Each wrist joint of a collaborative robot needs a removable cover over its circuit board, sealed against dust and smooth to a person's touch. The housing's rim is the datum: about 90 mm outside, 71 mm inside, with three M3 threads on a 79 mm circle that take M3 x 10 screws with a sealing ring under the head. The 66 mm board and its plugs rise up to 8 mm above the rim within 33 mm of the axis. With three such joints in a robot and 150 robots a year, 450 are needed; they see knocks but no steady load.

At 450 a year, every year, an injection mould pays for itself, and PC-ABS takes knocks well. The form is a shallow dome, 90 mm across and 15 mm high, with a blended edge and 1° of draft, so it leaves a simple two-plate tool.

The crown is 3 mm thick and leaves over 9 mm of height at the board's edge. The skirt is 4.4 mm thick, because it holds a groove for a 1.5 mm O-ring on an 85.2 mm circle.

The screws stand inside that ring, so their own sealing rings close the holes. Their heads sink into wells, where they can't catch a hand, and bear on 4 mm of plastic. That leaves 6 mm of each screw for the housing. The screw holes pass within 0.35 mm of the groove, which needs watching in moulding.

The model, in build123d:

```python
"""Small cap."""

from math import radians, tan
from types import SimpleNamespace as Sizes
from build123d import *

CLEAR = {2: 2.4, 2.5: 2.9, 3: 3.4, 4: 4.5, 5: 5.5, 6: 6.6, 8: 9, 10: 11}
CAP_SLANT = 8
CAP = Sizes(wall=3, skirt=4.4, draft=1, seat=4, boss=9.4, well=6.2, seal=2.4)
LARGE_COLLAR = Sizes(od=142, bore=126, depth=16, wall=8.5, m=5, length=16, n=8)
ELBOW_COLLAR = Sizes(od=120, bore=106, depth=13, wall=9, m=4, length=12, n=8)
MEDIUM_COLLAR = Sizes(od=112, bore=98, depth=13, wall=8, m=4, length=12, n=8)
SMALL_COLLAR = Sizes(od=84, bore=72, depth=10, wall=6, m=3, length=10, n=6)
WIDE = Sizes(name="Large", shaft=30, bearing=42, bore=23, seal=37, tube=20, tube_bearing=27, ring=34, head=50, head_pcd=44, board=90, pcd=82, lead_r=31, bay=(-17, 9), bus=6, notch=7, overhang=10, tube_plug=19, motor_plug=4, brake_plug=(-38, 6))
NARROW = Sizes(name="Small", shaft=20, bearing=32, bore=13, seal=27, tube=12, tube_bearing=18, ring=23, head=36, head_pcd=31, board=66, pcd=58, lead_r=21, bay=(-11, 8), bus=4.5, notch=6, overhang=4.5, tube_plug=12, motor_plug=5, brake_plug=(-26, 6))
SEAL_W = 4
REAR_PLATE_T = 7
CONDUIT = Sizes(wall=1, stop=1, bearing_w=4, play=0.01, liner=0.8)
CARRIER = Sizes(step=1.5, foot=6, room=9, lid=5, boss=3, boss_l=8, slot=8, relief=4, r=5)
LARGE = Sizes(name="Large", barrel=150, to_branch=90, to_collar=100, to_rim=67, gap=5, blend=8, cap_h=16, cap_screws=6, collar=LARGE_COLLAR, output=LARGE_COLLAR,
              gear=142, gear_l=42, gear_step=14, gear_pcd=132, out=110, out_pcd=100, cup=80, m=5, gear_screw=50, out_screw=16, plate=8,
              wall=10, stator=100, magnets=60, stator_l=38, winding=5, sleeve=112, brake=70, brake_l=18, brake_m=3, brake_screw=22, rim=122, rear=WIDE, cable=7, rated=280, peak=430, speed=120)
MEDIUM = Sizes(name="Medium", barrel=120, to_branch=66, to_collar=78, to_rim=55, gap=3, blend=4, cap_h=15, cap_screws=4, collar=MEDIUM_COLLAR, output=ELBOW_COLLAR,
               gear=110, gear_l=34, gear_step=12, gear_pcd=102, out=85, out_pcd=77, cup=64, m=4, gear_screw=40, out_screw=12, plate=6,
               wall=8, stator=76, magnets=45, stator_l=28, winding=3, sleeve=88, brake=70, brake_l=16, brake_m=3, brake_screw=20, rim=96, rear=WIDE, cable=6, rated=140, peak=200, speed=180)
SMALL = Sizes(name="Small", barrel=90, to_branch=59, to_collar=58, to_rim=43, gap=3, blend=2.5, cap_h=15, cap_screws=3, collar=SMALL_COLLAR, output=SMALL_COLLAR,
              gear=80, gear_l=26, gear_step=10, gear_pcd=74, out=60, out_pcd=54, cup=43, m=3, gear_screw=30, out_screw=10, plate=5,
              wall=7, stator=52, magnets=30, stator_l=24, winding=3, sleeve=64, brake=50, brake_l=12, brake_m=2.5, brake_screw=16, rim=71, rear=NARROW, cable=4, rated=50, peak=70, speed=180)
for j in (LARGE, MEDIUM, SMALL):
    j.floor_z = j.gear_l + j.wall
    j.sleeve_z = j.floor_z + j.stator_l + 4
    j.brake_z = j.sleeve_z + REAR_PLATE_T
    j.encoder_z = j.brake_z + j.brake_l
    j.step_z = j.brake_z - CARRIER.step
    j.lid_z = j.encoder_z + CARRIER.room
    j.sink_z = j.lid_z + CARRIER.lid
    j.board_z = j.sink_z + CARRIER.boss
    j.tube_l = j.plate - CONDUIT.stop + j.lid_z + CONDUIT.bearing_w
    j.pilot = j.gear_pcd - 2 * j.m
    j.seal_z = j.gear_l - SEAL_W - 2
    j.hub_z = j.gear_l // 2 + 1
    j.cap_pcd = j.rim + 8
    j.rim_at = Pos(0, 0, j.to_branch + j.to_rim) * Rot(0, -CAP_SLANT, 0)
    j.collar_at = Pos(j.to_collar, 0, j.to_branch) * Rot(0, 90, 0)
UP = (Align.CENTER, Align.CENTER, Align.MIN)
FLIP = Rot(180, 0, 0)


def circle_of(pcd, n, z=0, start=None, under=False):
    """Places on a bolt circle, looking up or down."""
    first = 180 / n if start is None else start
    return [Rot(0, 0, first + k * 360 / n) * Pos(pcd / 2, 0, z) * (FLIP if under else Rot()) for k in range(n)]


def outline(points):
    """A face from corners (x, y), (x, y, chamfer) or (x, y, -radius)."""
    with BuildSketch() as face:
        Polygon(*[p[:2] for p in points], align=None)
        for x, y, size in (p for p in points if len(p) > 2 and p[2]):
            corner = face.vertices().sort_by_distance((x, y, 0))[0]
            chamfer(corner, size) if size > 0 else fillet(corner, -size)
    return face.sketch if face.sketch.face().normal_at().Z > 0 else Sketch([-face.sketch.face()])


def turned(profile, mode=Mode.ADD):
    revolve(Plane.XZ * outline(profile), Axis.Z, mode=mode)


def dome(r, crown, drop, blend):
    """A drafted skirt, a blend and a shallow crown."""
    top = r - (crown - drop) * tan(radians(CAP.draft))
    with BuildPart() as form:
        with BuildSketch(Plane.XZ) as section:
            with BuildLine():
                Polyline((0, crown), (0, 0), (r, 0), (top, crown - drop))
                TangentArc((0, crown), (top, crown - drop), tangent=(1, 0))
            make_face()
            fillet(section.vertices().sort_by_distance((top, crown - drop, 0))[0], blend)
        revolve(axis=Axis.Z)
    return form.part


def cap_outside(j):
    with BuildPart() as form:
        add(dome(j.barrel / 2, j.cap_h, j.barrel / 25, 7))
        with Locations(*circle_of(j.cap_pcd, j.cap_screws, CAP.seat)):
            Cone(CAP.well / 2, CAP.well / 2 + j.cap_h * tan(radians(CAP.draft)), j.cap_h, align=UP, mode=Mode.SUBTRACT)
    return form.part


j = SMALL

r, groove, screws = j.barrel / 2, j.barrel / 2 - CAP.seal, circle_of(j.cap_pcd, j.cap_screws)
with BuildPart() as room:
    add(dome(r - CAP.skirt, j.cap_h - CAP.wall, j.barrel / 28, 3))
    with BuildSketch() as bosses:
        with Locations(*screws):
            Circle(CAP.boss / 2)
            Rectangle(CAP.boss, CAP.wall, align=(Align.MIN, Align.CENTER))
    for boss in bosses.faces():
        extrude(boss, j.cap_h, taper=-CAP.draft, mode=Mode.SUBTRACT)
with BuildPart() as part:
    add(cap_outside(j))
    add(room.part, mode=Mode.SUBTRACT)
    turned([(groove - 1.05, 0), (groove + 1.05, 0), (groove + 0.95, 1.2), (groove - 0.95, 1.2)], Mode.SUBTRACT)  # O-ring
    with Locations(*screws):
        Cone(CLEAR[3] / 2, CLEAR[3] / 2 - CAP.seat * tan(radians(CAP.draft)), CAP.seat, align=UP, mode=Mode.SUBTRACT)

result = part.part
```
